- Joins two parallel guide rods to the back of a robot's trunk, so that the trunk stays level as it rises and falls.
- Datum: the middle of the joint on the trunk's flat rear face; y up, z sideways.
- Trunk: four M3 inserts at y ±10, z ±5.5; two 3 mm pins at y ±25, z 0, standing 5 mm out. Here the face is a strip only 20 mm wide, z ±10, between two windows.
- Rods: printed ends, 17.2 mm wide and rounded to 7 mm radius, on 3 mm pins fixed in them. Pivot axes lie 16.5 mm behind the face at y ±20. The rods rise rearward at 42 degrees and swing 6 degrees steeper or 12 flatter.
- A stalled hip drive, 6 Nm, puts up to 225 N into the rods, pushing one and pulling the other.
- Two a year.

Any play here tilts the trunk, so both rods share one fork and its pivots are reamed in line. The fork has two 4 mm cheeks, 19 mm apart, with flanged bushes set from the inside. Their flanges leave the rod ends 0.15 mm a side. One bush takes 113 N over 3 × 5 mm, under 8 MPa.

The back is 6 mm thick, which leaves 3.5 mm behind the rounded rod ends. Four M3 screws clamp it, and the two pins take the shear. The cheeks stand mostly over the trunk's windows, so the back carries their pull to the screws: 58 N at a screw, 6 mm from the cheek's middle, bends 20 mm of the back's height with 3 MPa.

I print it in ABS on its back, which needs no support inside the fork. The rods then pull partly across the layers, but their 6 Nm couple bends two 4 mm cheeks that are 62 mm high, which is only 1.2 MPa. The rear corners are rounded about the pivots.

The model, in FreeCAD:

```python
"""Guide bracket. The origin is on the robot's hip axis, X forward; the brief's datum lies at x -19, y 22.5."""

import FreeCAD as App
import Part
from FreeCAD import Vector

SPOOL_Y = 45  # knee servo above the hip
PIN_RUN = 3.1
BUSH_D = 4.5
FORK_IN, FORK_OUT = 9.5, 13.5  # cheeks of the outer link
CHEEK = FORK_OUT - FORK_IN
LEAD_IN = 0.3
CLEAR = {2: 2.4, 2.5: 2.7, 3: 3.4, 4: 4.5, 5: 5.5}
FRAME_REAR = -19
MIDDLE_Y = SPOOL_Y / 2
GUIDE_X = -35.5
GUIDE_Y = 2.5
GUIDE_PITCH = 40
BRACKET_REAR, BRACKET_BACK, BRACKET_END = -47, 6, 11
BRACKET_SCREWS = [(MIDDLE_Y + y, z) for y in (-10, 10) for z in (-5.5, 5.5)]
BRACKET_DOWELS = [MIDDLE_Y + y for y in (-25, 25)]


def block(xs, ys, zs):
    return Part.makeBox(*(abs(b - a) for a, b in (xs, ys, zs)), Vector(min(xs), min(ys), min(zs)))


def sink(shape, at, along, d, depth):
    """A 90 degree countersink or lead-in, d across at its mouth."""
    return shape.cut(Part.makeCone(d / 2, d / 2 - depth, depth, Vector(*at), Vector(*along)))


def bore(shape, at, along, d, depth, lead=0):
    shape = shape.cut(Part.makeCylinder(d / 2, depth, Vector(*at), Vector(*along)))
    if lead:
        shape = sink(shape, at, along, d + 2 * lead, lead)
    return shape


def bush_seats(shape, x, y):
    """Seats in both cheeks of a fork for bushes whose flanges lie inside it."""
    for way in (1, -1):
        shape = bore(shape, (x, y, way * FORK_IN), (0, 0, way), BUSH_D, CHEEK, LEAD_IN)
    return shape


low, top = GUIDE_Y - BRACKET_END, GUIDE_Y + GUIDE_PITCH + BRACKET_END
bracket = block((BRACKET_REAR, FRAME_REAR), (low, top), (-FORK_OUT, FORK_OUT))
# the two upright edges at the rear
corners = [
    e for e in bracket.Edges
    if abs(e.CenterOfMass.x - BRACKET_REAR) < 0.01 and abs(e.CenterOfMass.z) < 0.01
]
bracket = bracket.makeFillet(BRACKET_END - 1, corners)
# the gap between the cheeks, open at the rear and both ends
bracket = bracket.cut(
    block((BRACKET_REAR - 1, FRAME_REAR - BRACKET_BACK), (low - 1, top + 1), (-FORK_IN, FORK_IN))
)
for y in (GUIDE_Y, GUIDE_Y + GUIDE_PITCH):
    bracket = bush_seats(bracket, GUIDE_X, y)
for y, z in BRACKET_SCREWS:
    bracket = bore(bracket, (FRAME_REAR, y, z), (-1, 0, 0), CLEAR[3], BRACKET_BACK)
for y in BRACKET_DOWELS:
    bracket = bore(bracket, (FRAME_REAR, y, 0), (-1, 0, 0), PIN_RUN, BRACKET_BACK, LEAD_IN)

result = bracket.removeSplitter()
Part.show(result)
```
